We need a cover for the rear of a robot joint, 8,000 a year. It keeps out dust and splashes and takes knocks and leaning hands.

Datum: z is the joint's axis, and the side port looks along +x at z = 0.
- The housing's rim is 151 mm across with a wall of 4.9 mm on its low side and 4.5 mm on its high side. It slopes by 16°, with its middle at z = 60 and its high side at +x.
- A 3 mm foam gasket lies on the rim and must be squeezed to 2.2 mm. It should not be seen.
- Four posts with M3 threads stand at radius 64: at ±32° with tops at z = 79.1, and at ±148° with tops at z = 69.1. They also carry an encoder, so they must take no side load.
- The rim has three pockets at 0°, 120° and 240°, open toward the axis: 8 mm wide, 3.6 mm deep, outer wall at radius 72.5.
- Wires loop up to z = 84 within 45 mm of the axis.

The lid must seal on a sloping rim and send every sideways knock into the housing, not into the posts. At 8,000 a year a mould pays, and PC-ABS is tough enough for knocks.

Three tongues, 8 mm wide and 1.8 mm thick, fit the rim's pockets and take side loads and twist. They reach 3 mm down, so they never touch the pockets' floors. The screws only hold the lid down: its bosses rest on the posts, which sets the gasket's 2.2 mm. A push from above therefore goes down through the posts, along their length.

The wall is 2.2 mm, with 2 mm under the screw heads. The two wells on the high side are slots that reach 2.5 mm further out than round wells: those would leave 5.3 mm of solid plastic before the lid's side, and a sink mark there; the slots leave 2.8 mm. In the corners beside each slot's round end up to 4.2 mm stays, where a faint mark may still show. The slot's floor thins to 1.7 mm at its outer edge, clear of the screw's head, because the lid's underside rises there with the rim. Wells and notches 8.2 mm wide leave room for an M3 head and its washer. They widen outward by 2° and the sides taper by 3°, so that the mould opens. Inside corners at the bosses have a radius of 1.1 mm, half the wall. A lip 1.2 mm thick hangs outside the gasket to 0.7 mm above the rim and hides it but for that seam. On the axis the crown stands at z = 98, clear of the wires.

The part in CadQuery (millimetres):

```python
"""Large lid."""

import math
import cadquery as cq

GASKET_GAP = 2.2
SHIELD_DEPTH = 7
BOARD = 1.6
PLATE = 1.5
LOWER_POST = 15
LID_WALL = 2.2
LID_LIP = 4
LID_LIP_OUT = 1.4
LID_SEAM = 0.7
LID_FLOOR = 2
LID_TAPER, LID_EDGE, CROWN_RADIUS = 3, 0.18, 11  # degrees; then radii, as shares of the barrel's
LID_NOTCH, LID_NOTCH_LENGTH, LID_WELL_LENGTH, LID_BOSS = 8.2, 12, 2.5, 11.6  # width of a screw's notch or well, their lengths between the ends' centres, and the width of the boss behind them
LID_FILLET, LID_BOSS_EDGE = LID_WALL / 2, 2.5  # their inside corners; the boss's outside corner
LID_KEYS, KEY_WIDTH, KEY_THICKNESS, KEY_LENGTH, KEY_CORNER = (0, 120, 240), 8, 1.8, 3, 0.75  # the lid's tongues, in pockets of the rim


class Large:
    """A joint module. Its origin is where the port's axis meets the joint's; the port looks along +x, the lid along +z."""

    r = 75.5  # barrel
    out = 81  # to the output's band
    rim = 60  # middle of the sloping rim
    slope = 16
    top = 98  # of the lid
    crown = 0.3  # its lean, as a share of the rim's
    posts = (32, 148, 212, 328)  # angles of the lid's screws
    post_r = 64
    wall = 5
    gear = (32, 71, 42, 40.6, 55, 16)  # size, outer radius, length, pitch radius, circular spline's radius and width
    bolts = (5, 12, 66, 35, 50, 16)  # thread, count, radius and length on the housing, radius and length on the output
    motor = (50, 23, 5.5, 37, 25.5, 2.2)  # radius, stack, end winding, gap radius, rotor bore radius, bare rim
    key_depth = 1.7  # of the lid's pockets in the wall
    post_lengths = (25, 15, 5)  # board to plate; plate to lid on its high and its low side

    face = -out
    spline = face + 6
    seat = spline + gear[2]
    floor = seat + bolts[0] + 4
    stack = seat + SHIELD_DEPTH + 1 + motor[2]
    bulkhead = stack + motor[1] + motor[2] + 2
    deck = bulkhead + 10
    board = deck + LOWER_POST
    plate = board + BOARD + post_lengths[0]
    rise = math.tan(math.radians(slope))


def lid_post(s, angle):
    return s.post_lengths[2 if 90 < angle < 270 else 1]


def lid_boss(s, angle):
    return s.plate + PLATE + lid_post(s, angle)


def polar(r, angle, z=0):
    return cq.Vector(r * math.cos(math.radians(angle)), r * math.sin(math.radians(angle)), z)


def draft(depth, degrees=1):
    return abs(depth) * math.tan(math.radians(degrees))


def above_rim(s, above=0, gap=0):
    """All that lies over the sloping rim, raised along z by above and along the slope's normal by gap."""
    plane = cq.Plane((0, 0, s.rim + above), (1, 0, s.rise), (-s.rise, 0, 1))
    return cq.Workplane(plane).workplane(offset=gap).box(4 * s.r, 4 * s.r, 4 * s.r, centered=(True, True, False))


def room_r(s, z):
    """Inner radius of the barrel behind the gear."""
    return s.r - s.wall - 0.6 + draft(z - s.floor, 0.6)


def key_planes(s):
    """Where the lid's tongues pass the rim; x points outward."""
    r = room_r(s, s.rim) + s.key_depth - KEY_THICKNESS / 2
    return [cq.Plane(polar(r, angle, s.rim + polar(r, angle).x * s.rise), polar(1, angle), (0, 0, 1)) for angle in LID_KEYS]


def rounded_rect(length, width, corner):
    return cq.Sketch().rect(length, width).vertices().fillet(corner)


def dome(s, wall):
    """The lid's tapered side and its crown, which leans a little with the rim."""
    low, top, edge = s.rim - s.r * s.rise, s.top - wall, LID_EDGE * s.r - wall
    r = s.r - wall - draft(top - low, LID_TAPER)
    drop = r * r / (2 * CROWN_RADIUS * s.r)
    crown_r, half_angle = (r * r + drop * drop) / (2 * drop), math.atan(drop / r)
    crown_middle = (crown_r * math.sin(half_angle), top - crown_r * (1 - math.cos(half_angle)))
    body = (
        cq.Workplane("XZ")
        .moveTo(0, low)
        .lineTo(s.r - wall, low)
        .lineTo(r, top - drop)
        .threePointArc(crown_middle, (0, top))
        .close()
        .revolve(360, (0, 0, 0), (0, 1, 0))
        .edges(cq.selectors.RadiusNthSelector(0))
        .fillet(edge)
    )
    lean = cq.Matrix([[1, 0, 0, 0], [0, 1, 0, 0], [s.rise * s.crown, 0, 1, 0]])
    return cq.Workplane(obj=body.solids().val().transformGeometry(lean))


def lid_pocket(place, width, length, corner):
    """Drafted, with a rounded floor and its length along x: a screw's well, its notch or its boss."""
    return (
        cq.Workplane(place)
        .center(length / 2, 0)
        .slot2D(length + width, width)
        .extrude(25, taper=-2)
        .faces("<Z")
        .edges()
        .fillet(corner)
    )


def lid_screw_place(s, angle, above=0):
    return cq.Plane(polar(s.post_r, angle, lid_boss(s, angle) + above), polar(1, angle), (0, 0, 1))


def lid_skin(s):
    skin = (
        cq.Workplane()
        .circle(s.r + LID_LIP_OUT)
        .extrude(s.top)
        .cut(above_rim(s, LID_SEAM + LID_LIP))
        .edges("%ELLIPSE")
        .fillet(1.2)
        .union(dome(s, 0))
        .intersect(above_rim(s, LID_SEAM))
    )
    for angle in s.posts:
        length = LID_NOTCH_LENGTH if 90 < angle < 270 else LID_WELL_LENGTH  # a notch; on the high side, a well, long enough to leave no thick plastic before the lid's side
        skin = skin.cut(lid_pocket(lid_screw_place(s, angle, LID_FLOOR), LID_NOTCH, length, LID_FILLET))
        skin = skin.cut(cq.Workplane(lid_screw_place(s, angle)).circle(1.7).extrude(LID_FLOOR))
    return skin


def lid_room(s):
    """The inside, less the screws' bosses and the tongues' roots, with the rebate that hides the gasket."""
    hollow = dome(s, LID_WALL)
    for angle in s.posts:
        hollow = hollow.cut(lid_pocket(lid_screw_place(s, angle), LID_BOSS, LID_NOTCH_LENGTH, LID_BOSS_EDGE))
    of_wall = hollow.faces("%BSPLINE").edges().vals()
    of_bosses = hollow.faces("not %BSPLINE").edges()
    hollow = of_bosses.filter(lambda edge: any(map(edge.isSame, of_wall))).fillet(LID_FILLET)

    room = (
        cq.Workplane()
        .circle(s.r + 0.2)
        .extrude(s.top)
        .cut(above_rim(s, gap=GASKET_GAP))
        .union(hollow)
        .intersect(above_rim(s))
    )
    for plane in key_planes(s):
        root = (
            cq.Workplane(plane)
            .center((s.wall + 1) / 2 - KEY_THICKNESS / 2 - 0.1, 0)
            .placeSketch(rounded_rect(s.wall + 1, KEY_WIDTH + 0.4, KEY_CORNER))
            .extrude(s.top, taper=-0.6)
        )
        room = room.cut(root.intersect(above_rim(s, gap=GASKET_GAP)))
    return room


def lid_keys(s):
    """Three tongues that sit without play in the rim's pockets: a sideways knock or a twist on the lid goes into the housing, not into the encoder's posts."""
    less = draft(KEY_LENGTH, 0.6)
    keys = cq.Workplane()
    for plane in key_planes(s):
        key = (
            cq.Workplane(plane)
            .workplane(offset=-KEY_LENGTH)
            .placeSketch(rounded_rect(KEY_THICKNESS - 2 * less, KEY_WIDTH - 2 * less, KEY_CORNER - less))
            .extrude(KEY_LENGTH + 2 * LID_LIP, taper=-0.6)
            .faces("<Z")
            .edges()
            .chamfer(0.3)
            .cut(above_rim(s, gap=GASKET_GAP + 0.5))
        )
        keys = keys.add(key)
    return keys


s = Large

result = lid_skin(s).cut(lid_room(s)).union(lid_keys(s))
```
